Six Peltier elements heat and cool the sample block of a fast thermal cycler. Their waste heat is yours to store and pass to the air. One fast cooling step releases 14.4 kJ; the sink should rise no more than 15 °C even before the air helps.

Datum: underside of the steel mounting plate, at the centre of its 138 x 114 mm opening (corners R11). The elements, 34 x 34 mm at 36 x 35 mm pitch, three by two, rest at z 8.5. Around them a 4 mm sponge gasket, 136 x 112 mm outside and 8 mm wide, must be squeezed by 30% against a circuit board at z 6. The plate has M3 clearance holes at (±75.2, ±20). M3 clamp screws at (±75.2, ±42) pull up with 920 N each.

A blower drives air from front to rear between runners 172 mm apart, above a floor at z -48. Condensation is possible. We build 3,000 a year.

Storing 14.4 kJ within 15 °C takes at least 960 J/K, or about 1.07 kg of aluminium. This sink has 443 cm³, 1.2 kg, and would warm by 14,400 / 1,080 = 13 °C.

Its 36 fins are 1.5 mm thick and 41.5 mm tall, with 3.2 mm gaps, and run with the air. Gaps 13 times as deep as they are wide suit skiving better than an extrusion die. Fins and base stay one piece of 6063, with no joint to resist the heat. They offer about 0.35 m² to the air.

The top is then milled in steps. A 106 x 69 mm pedestal matches the outline of the six elements at z 8.5. The gasket's seat at z 3.2 leaves 2.8 mm for the 4 mm sponge.

The clamp screws bend the base: 1,840 N x 48.7 mm = 90 N m at the middle. Counting only the 69 x 13.5 mm section, that is 43 MPa. All eight tapped holes lie midway between fins, so they can run through.

CAD program (build123d, mm):

```python
"""Heat sink. The brief's datum, z 0, is at z 148 here."""

from functools import cache
from math import radians, tan
from build123d import *

ADD = Mode.ADD
CUT = Mode.SUBTRACT
SIDES = (1, -1)


def pairs(x, *ys):
    """Places on both sides of the middle plane."""
    return [(s * x, y) for y in ys for s in SIDES]


def slope(degrees):
    return tan(radians(degrees))


FIN_TIP, FIN_ROOT, SINK_TOP, FINS, FIN_T, FIN_PITCH = 101.5, 143, 148, 36, 1.5, 4.7
SINK = ((FINS - 1) * FIN_PITCH + FIN_T, 116)
PEDESTAL = (106, 69)
PELTIER_Z = 156.5
GASKET = ((136, 112, 10), (120, 96, 2), 4)
GASKET_SEAT = 3.2
SINK_SCREWS, CLAMP_SCREWS = pairs(16 * FIN_PITCH, -20, 20), pairs(16 * FIN_PITCH, -42, 42)


def outline(points):
    """A polygon; a third number rounds that corner."""
    with BuildSketch() as s:
        Polygon(*[p[:2] for p in points], align=None)
        for u, v, r in (p for p in points if len(p) == 3):
            fillet(s.vertices().sort_by_distance((u, v, 0))[0], r)
    return s.sketch


def across(axis, at):
    return {"X": Plane.YZ.offset(at), "Y": Plane.XZ.offset(-at), "Z": Plane.XY.offset(at)}[axis]


def prism(axis, start, end, shape, mode=ADD):
    """A sketch or list of corners, extruded along an axis."""
    face = across(axis, start) * (outline(shape) if isinstance(shape, list) else shape)
    return extrude(face, end - start, dir=getattr(Axis, axis).direction, mode=mode)


def pad(size, z0, z1, at=(0, 0), r=0, draft=0, mode=ADD, axis="Z"):
    """A rectangle with corner radius r, from z0 to z1, narrowing by its draft."""
    def ring(less):
        corner = (max(r - less, 0.3),) if r else ()
        return outline([(at[0] + i * (size[0] / 2 - less), at[1] + k * (size[1] / 2 - less), *corner)
                        for i, k in ((-1, -1), (1, -1), (1, 1), (-1, 1))])
    if not draft:
        return prism(axis, z0, z1, ring(0), mode)
    return loft([across(axis, z0) * ring(0), across(axis, z1) * ring(abs(z1 - z0) * slope(draft))], ruled=True, mode=mode)


def turned(profile, places=((0, 0),), mode=ADD, axis="Z"):
    """A profile of radii and heights, revolved at each place."""
    way = -1 if axis == "Y" else 1
    solid = revolve(Plane.XZ * outline([(r, way * z, *rest) for r, z, *rest in profile]), Axis.Z, mode=Mode.PRIVATE)
    add([across(axis, 0) * Pos(u, v) * solid for u, v in places], mode=mode)


def pins(d, z0, z1, places=((0, 0),), draft=0, mode=ADD, axis="Z"):
    turned([(0, z0), (d / 2, z0), (d / 2 - abs(z1 - z0) * slope(draft), z1), (0, z1)], places, mode, axis)


def holes(d, z0, z1, places=((0, 0),), draft=0, axis="Z"):
    pins(d, z0, z1, places, draft, CUT, axis)


@cache
def ring(bore, outside, high):
    with BuildPart() as p:
        turned([(bore / 2, 0), (outside / 2, 0), (outside / 2, high), (bore / 2, high)])
    return p.part


with BuildPart() as p:
    pad(SINK, FIN_ROOT, SINK_TOP)
    pad(GASKET[0], SINK_TOP, SINK_TOP + GASKET_SEAT, r=GASKET[0][2])
    pad(PEDESTAL, SINK_TOP, PELTIER_Z)
    with BuildSketch(across("Z", FIN_TIP)):
        with GridLocations(FIN_PITCH, 0, FINS, 1):
            Rectangle(FIN_T, SINK[1])
    extrude(amount=FIN_ROOT - FIN_TIP)
    holes(3, SINK_TOP, FIN_ROOT, SINK_SCREWS + CLAMP_SCREWS)

result = p.part
```
